Background: rollers in a tray conveyor are driven in series, each by a chain from one neighbour, and each drives the next. This part is the driven end of a roller. All positions run outward from the roller tube's end face.
- Tube: 50 mm outside, bored 46.5 mm for 16 mm; the part locates on its end face and turns it.
- Two 06B chains (9.525 mm pitch, 13 mm wide, plates 4.1 mm either side of the pitch line), centred at 13 and 28 mm.
- Trays can pass over the chains, which must stay below the tube's surface.
- Bearing 12 x 24 x 6 mm, inward face at 29 mm, held to 0.1 mm; inner ring 15.8 mm across.
- Fixed 14 mm axle through the middle; fixed strip at 38 mm.
- Torque 4.4 N m; 150 N from the trays.
- 600 a year.

The chain's height sets the tooth count. Thirteen teeth give a pitch radius of 19.9 mm, so the plates reach 24.0 mm, 1 mm under the tube's surface. Fourteen would reach 25.5 mm and touch a tray.

At 4.4 N m the chain pulls 221 N. The teeth take this continually, so the part is C45, turned in one piece. Both rows are then milled in one set-up and share the same tooth positions. They are 5.2 mm wide, with relieved tips that lead the plates in.

The hub between them is 29 mm, which clears the chain plates by 0.7 mm at the middle of a link, where they come closest, and leaves a 2.5 mm wall round the bearing seat. The seat opens at the outer end, at 35 mm, 3 mm short of the strip. A 20 mm bore clears the axle and the inner ring.

A 46.58 mm plug presses into the tube behind a 50 mm rim. Over 13.5 mm of length, even 1 MPa at a friction of 0.1 carries 4.6 N m.

The model, in FreeCAD:

```python
"""Sprocket head."""

import FreeCAD as App
import Part
from FreeCAD import Vector
from math import cos, pi, radians, sin

Z = Vector(0, 0, 1)
LEAD_IN = 0.5
ROLLER_D = 50
ROLLER_END = 235
TUBE_END = 200
RIM_T = 3
PLUG_L = 15
PLUG_D = 46.58
ROLLER_BEARING = (12, 15.8, 24, 6)
ROLLER_SEAT = 23.99
HUB_BORE = 20
CHAIN_PITCH = 9.525
CHAIN_ROLLER = 6.35
TEETH = 13
TOOTH_W = 5.2
TOOTH_RELIEF = (1.2, 4)  # ISO 606: off each side of the tip, and how far down it runs
SPROCKET_R, SPROCKET_TIP, SPROCKET_HUB, TOOTH_FLANK = CHAIN_PITCH / 2 / sin(pi / TEETH), 43, 29, 25
CHAIN_ROWS, TOOTH_SEAT = (213, 228), CHAIN_ROLLER / 2 + 0.05


def pair(spacing, middle=0):
    return (middle - spacing / 2, middle + spacing / 2)


def turned(outline):
    """Revolves (diameter, z) points about z."""
    points = [Vector(d / 2, 0, z) for d, z in outline]
    return Part.Face(Part.makePolygon(points + points[:1])).revolve(Vector(0, 0, 0), Z, 360)


def seat(d, z, depth):
    """A bore with a lead-in at z; a negative depth goes down."""
    return [(d + 2 * LEAD_IN, z), (d, z + LEAD_IN * depth / abs(depth)), (d, z + depth)]


def tooth_section(low, high):
    """Round the tip of a sprocket's tooth, whose sides lead the chain's plates in."""
    relief, knee = TOOTH_RELIEF[0], SPROCKET_TIP - 2 * TOOTH_RELIEF[1]
    return [(knee, low), (SPROCKET_TIP, low + relief), (SPROCKET_TIP, high - relief), (knee, high)]


def tooth_gaps(z, height):
    """The tooth gaps of a sprocket: a roller seat and two straight flanks."""
    r, flank = TOOTH_SEAT, radians(TOOTH_FLANK)
    foot = (-r * sin(flank), r * cos(flank))
    tip = (foot[0] + CHAIN_ROLLER * cos(flank), foot[1] + CHAIN_ROLLER * sin(flank))
    start, end = Vector(foot[0], foot[1], z), Vector(foot[0], -foot[1], z)
    roller_seat = Part.Arc(start, Vector(-r, 0, z), end).toShape()
    flanks = Part.makePolygon([end, Vector(tip[0], -tip[1], z), Vector(tip[0], tip[1], z), start])
    gap = Part.Face(Part.Wire([roller_seat, *flanks.Edges])).extrude(Z * height)
    gap.translate(Vector(SPROCKET_R, 0, 0))
    return [gap.rotated(Vector(0, 0, 0), Z, i * 360 / TEETH) for i in range(TEETH)]


HEAD_L = ROLLER_END - TUBE_END
PLUG = [(HUB_BORE, -PLUG_L), (PLUG_D - 2 * LEAD_IN, -PLUG_L), (PLUG_D, 3 * LEAD_IN - PLUG_L), (PLUG_D, 0), (ROLLER_D, 0), (ROLLER_D, RIM_T)]

outline = [*PLUG, (SPROCKET_HUB, RIM_T)]
for row in CHAIN_ROWS:
    low, high = pair(TOOTH_W, row - TUBE_END)
    outline += [(SPROCKET_HUB, low), *tooth_section(low, high), (SPROCKET_HUB, high)]
outline += [(SPROCKET_HUB, HEAD_L), *seat(ROLLER_SEAT, HEAD_L, -ROLLER_BEARING[3]), (HUB_BORE, HEAD_L - ROLLER_BEARING[3])]

head = turned(outline).cut(tooth_gaps(RIM_T + 1, HEAD_L))

result = head
Part.show(result)
```
